This part is the ballast of a bench mixer, about 1.5 kg, and it also holds the drive. Datum: motor axis and base floor, y to the rear.

The motor, 42 across and 22 deep, hangs with its face at z 23, shaft up, leads to the rear. It has a 16 mm spigot, 2 high, and four M3 threads on a 30 mm circle at 45 degrees. A crank turns 1 mm above your top face, z 29.

Three 686 bearings (6 x 13 x 5) lie flush in that face at (0, -34) and (±33, 17). Each takes 150 N, down or up. Their shafts are fastened from below with 9 mm washers.

M4 screws come up through the floor at (±46, -44.5) and (±46, 15.5). A lead clip needs an M4 thread at (39.5, -9.5).

You have 114 mm of width, from y -59 to 31, with corners rounded by at least 12. We build 10,000 a year.

Mass at low cost points to grey iron, sand cast and painted. The block is 111 x 88 x 29 mm, with 2 degrees of draft.

A 48 mm bay, open to the rear, gives the motor 3 mm each side and lets its leads out. The motor bolts to a machined seat under a 6 mm roof, with its screws sunk from above so that the crank passes over them.

The bearing seats are bored 13.02 mm, 5 deep. Below them a 10 mm hole lets washer and screw in and leaves a 1.5 mm ledge, which takes the push. The pull goes to retaining compound in the 0.02 mm fit: 150 N over about 190 mm² of ring is 0.8 MPa.

Motor bore and bearing seats are machined in one set-up, because the cranks they carry bind if the centres are out. The threads for the base are blind, 10 mm deep.

The model, in CadQuery:

```python
"""Chassis. The origin lies 26.5 mm in front of the motor axis and 11 mm below the base floor."""

import math
import cadquery as cq

FOOT_H = 7
FLOOR_Z = FOOT_H + 4
AXIS_Y = 26.5  # motor axis
CHASSIS_W, CHASSIS_FRONT, CHASSIS_BACK, CHASSIS_R, CHASSIS_Z, ROOF_T, BAY_W, SEAT_D = 111, -32, 56, 14, 40, 6, 48, 37
CHASSIS_SCREWS = [(x, y) for x in (-46, 46) for y in (-18, 42)]
MOTOR_Z = CHASSIS_Z - ROOF_T
SPIGOT_D = 16
MOTOR_PCD = 30
MOTOR_HOLE = 3.4
MOTOR_SINK = 7
LEAD_IN = 0.4
IDLER_BEARING = (6, 13)
BEARING_W = 5
BOND_GAP = 0.02
IDLERS = [(0, -34), (-33, 17), (33, 17)]  # bearings of the idler cranks, from the motor's axis
IDLER_HOLE = 10
CLIP = (47, 17)
CLIP_REACH = 7.5
CLIP_SCREW = (CLIP[0] - CLIP_REACH, CLIP[1])
PITCH, TAP_ROOM = {3: 0.5, 4: 0.7}, 2  # coarse threads, and the pitches drilled below a tap
CHASSIS_TAP = 10
CLIP_TAP = 8


def slope(angle):
    return math.tan(math.radians(angle))


def tapped(size, depth):
    """A metric thread in its tap drill's hole."""
    r = (size - PITCH[size]) / 2
    drilled = depth + TAP_ROOM * PITCH[size]
    return (
        cq.Workplane("XZ")
        .polyline([
            (0, 0),
            (size / 2, 0),
            (size / 2, -depth),
            (r, -depth),
            (r, -drilled),
            (0, -drilled - r * slope(31)),
        ])
        .close()
        .revolve(360, (0, 0, 0), (0, 1, 0))
    )


def chassis_casting():
    """The iron block with its motor bay, open to the rear."""
    height = CHASSIS_Z - FLOOR_Z
    outline = cq.Sketch().rect(CHASSIS_W, CHASSIS_BACK - CHASSIS_FRONT).vertices().fillet(CHASSIS_R)
    block = (
        cq.Workplane("XY", origin=(0, (CHASSIS_FRONT + CHASSIS_BACK) / 2, CHASSIS_Z))
        .placeSketch(outline)
        .extrude(-height, taper=2)
    )
    bay = (
        cq.Workplane("XY", origin=(0, AXIS_Y + BAY_W / 2, MOTOR_Z + 1))
        .slot2D(2 * BAY_W, BAY_W, 90)
        .extrude(-height, taper=-2)
        .faces(">Z")
        .edges()
        .fillet(3)
    )
    seat = cq.Solid.makeCone(SEAT_D / 2, SEAT_D / 2 + 1, 1, cq.Vector(0, AXIS_Y, MOTOR_Z), cq.Vector(0, 0, 1))
    return block.cut(bay).union(cq.Workplane(obj=seat))


def make_chassis():
    """Ballast, with the seats of motor and idlers"""
    chassis = (
        chassis_casting()
        .copyWorkplane(cq.Workplane("XY", origin=(0, AXIS_Y, CHASSIS_Z)))
        .pushPoints([(0, 0)])
        .hole(SPIGOT_D, ROOF_T)
        .polarArray(MOTOR_PCD / 2, 45, 360, 4)
        .cskHole(MOTOR_HOLE, MOTOR_SINK, 90, ROOF_T)
        .pushPoints(IDLERS)
        .hole(IDLER_HOLE)
        .pushPoints(IDLERS)
        .cskHole(IDLER_BEARING[1] + BOND_GAP, IDLER_BEARING[1] + 2 * LEAD_IN, 90, BEARING_W)
    )
    chassis = chassis.cut(tapped(4, CLIP_TAP).translate((*CLIP_SCREW, CHASSIS_Z)))
    screw = tapped(4, CHASSIS_TAP).rotate((0, 0, 0), (1, 0, 0), 180)
    for x, y in CHASSIS_SCREWS:
        chassis = chassis.cut(screw.translate((x, y, FLOOR_Z)))
    return chassis


result = make_chassis()
```
